Design the hollow shaft that carries the bend drive through a robot's forearm. It turns at up to 4,800 rpm, with a peak of 3 N·m.

Positions run forward from its rear end face. Everything outside has a 25 mm bore:
- spur gear, 0 to 20;
- lip seals, 96.5 to 103.5 and 924 to 931;
- needle bearings without inner rings, 106 to 122 and 716.5 to 732.5;
- ball bearing, 933 to 945, the only one that locates the shaft lengthwise;
- mitre gear, from 945 to beyond the front end.

Inside runs a separate 12 mm rod at 5,000 rpm, carried by this part and by one more bearing 27 mm behind your rear face. It has a 12 x 16 x 10 needle bearing at each end, two 3 mm seals behind the front one, and two 12 x 15 x 20 bronze bushes, placed as you see fit. Its thrust washers bear on your end faces, 961.5 mm apart.

Gear oil reaches the rear. 400 a year.

Needles and seal lips run straight on the outside, so it must be hard and ground. I take 100Cr6 tube, sawn to length. Keyways, groove and bores are machined while it is soft. The outside is then induction-hardened from 90 to 935 mm only, which covers all needles and seal lips, and ground over its whole length, and the bush seats are honed. The ends stay soft: under their keyways the thin wall would harden through, and could crack or pull the needle seats out of size.

With a 13.4 mm bore, the 610 mm between the needle bearings whirls at about 8,000 rpm with the rod's mass on it, well above 4,800. Torque hardly matters: 3 N·m gives about 1 MPa.

Without bushes the rod would span 950 mm and whirl at about 1,600 rpm. The bushes sit against shoulders 200 mm inside each end and split that span in three. Wider bores of 15.5 mm let them pass and lead oil to them.

A circlip groove behind the ball bearing locates the tube. Chamfered ends spare the seal lips. Each end has a keyway for an 8 x 5 x 14 key, only 3 mm deep, because 1.5 mm of wall remains over the needle seat.

CAD program (OpenSCAD, mm):

```openscad
// Drive tube. z runs forward along its axis, and its rear end face lies at z = 179.

$fn = 96;
eps = 0.01;

FOREARM_REACH = 1310;
// interference: of a pressed bush, and half that of a needle bearing
PRESS = 0.03;
BEARING_GRIP = 0.01;
DRILL_POINT = 118;

// bore, outside diameter, width
TUBE_BEARING = [25, 47, 12];
NEEDLE_BEARING = [12, 16, 10];
CUP_SUNK = 0.5;
SHAFT_CLIP_GROOVE = 23.9;
SHAFT_CLIP_SLOT = 1.3;
SHAFT_CLIP_RIM = 30;
ROD_SEAL = [12, 16, 3];
TUBE_START = 179;
THRUST_WASHER = [12, 24, 1.5];
ROD_D = 12;
TUBE_D = 25;
TUBE_BORE = 13.4;
TUBE_LEAD = [1.25, 2.2];  // radial, axial
NEEDLE_SEAT = NEEDLE_BEARING[1] - 2 * BEARING_GRIP;
NEEDLE_DEPTH = NEEDLE_BEARING[2] + CUP_SUNK;
TUBE_KEY = [8, 5, 14];  // DIN 6885-3: width, height, length
TUBE_KEY_SUNK = 3;
TUBE_KEY_AT = 9;
ROD_BUSH = [ROD_D + 0.06, 15, 20];
BUSH_DEPTH = 200;
BUSH_WAY = 15.5;
BUSH_SEAT = ROD_BUSH[1] - PRESS;

// distances of the mitre gears' back faces from the cones' apex
SMALL_MITRE_BACK = 28;
TUBE_MITRE_BACK = 46;
BELT_CENTRES = 140;
APEX = FOREARM_REACH - BELT_CENTRES;
TUBE_END = APEX - SMALL_MITRE_BACK - THRUST_WASHER[2];
TUBE_BEARING_AT = APEX - TUBE_MITRE_BACK - TUBE_BEARING[2];

module ring(bore, outside, width) {
    rotate_extrude()
        translate([bore / 2, 0])
            square([(outside - bore) / 2, width]);
}

// A hole with a drill point, going down from z = 0.
module drilled(d, depth) {
    rotate_extrude()
        polygon([
            [0, -depth - d / 2 / tan(DRILL_POINT / 2)],
            [d / 2, -depth],
            [d / 2, eps],
            [0, eps]
        ]);
}

// A tube with a lead-in at each end.
module led_in(d, bore, lead, start, end) {
    rotate_extrude()
        polygon([
            [d / 2 - lead[0], start],
            [d / 2, start + lead[1]],
            [d / 2, end - lead[1]],
            [d / 2 - lead[0], end],
            [bore / 2, end],
            [bore / 2, start]
        ]);
}

module make_key(size) {
    width = size[0];
    height = size[1];
    length = size[2];
    linear_extrude(height)
        hull()
            for (side = [-1, 1])
                translate([0, side * (length - width) / 2])
                    circle(d = width);
}

// depth is that of the needle bearing's seat
module end_bores(depth) {
    drilled(NEEDLE_SEAT, depth);
    drilled(BUSH_WAY, BUSH_DEPTH - ROD_BUSH[2]);
    drilled(BUSH_SEAT, BUSH_DEPTH);
}

difference() {
    led_in(TUBE_D, TUBE_BORE, TUBE_LEAD, TUBE_START, TUBE_END);

    translate([0, 0, TUBE_BEARING_AT - SHAFT_CLIP_SLOT])
        ring(SHAFT_CLIP_GROOVE, SHAFT_CLIP_RIM, SHAFT_CLIP_SLOT);

    translate([0, 0, TUBE_START])
        rotate([180, 0, 0])
            end_bores(NEEDLE_DEPTH);
    translate([0, 0, TUBE_END])
        end_bores(NEEDLE_DEPTH + 2 * ROD_SEAL[2]);

    for (z = [TUBE_START + TUBE_KEY_AT, TUBE_END - TUBE_KEY_AT])
        translate([TUBE_D / 2 - TUBE_KEY_SUNK, 0, z])
            rotate([90, 0, 90])
                make_key(TUBE_KEY);
}
```
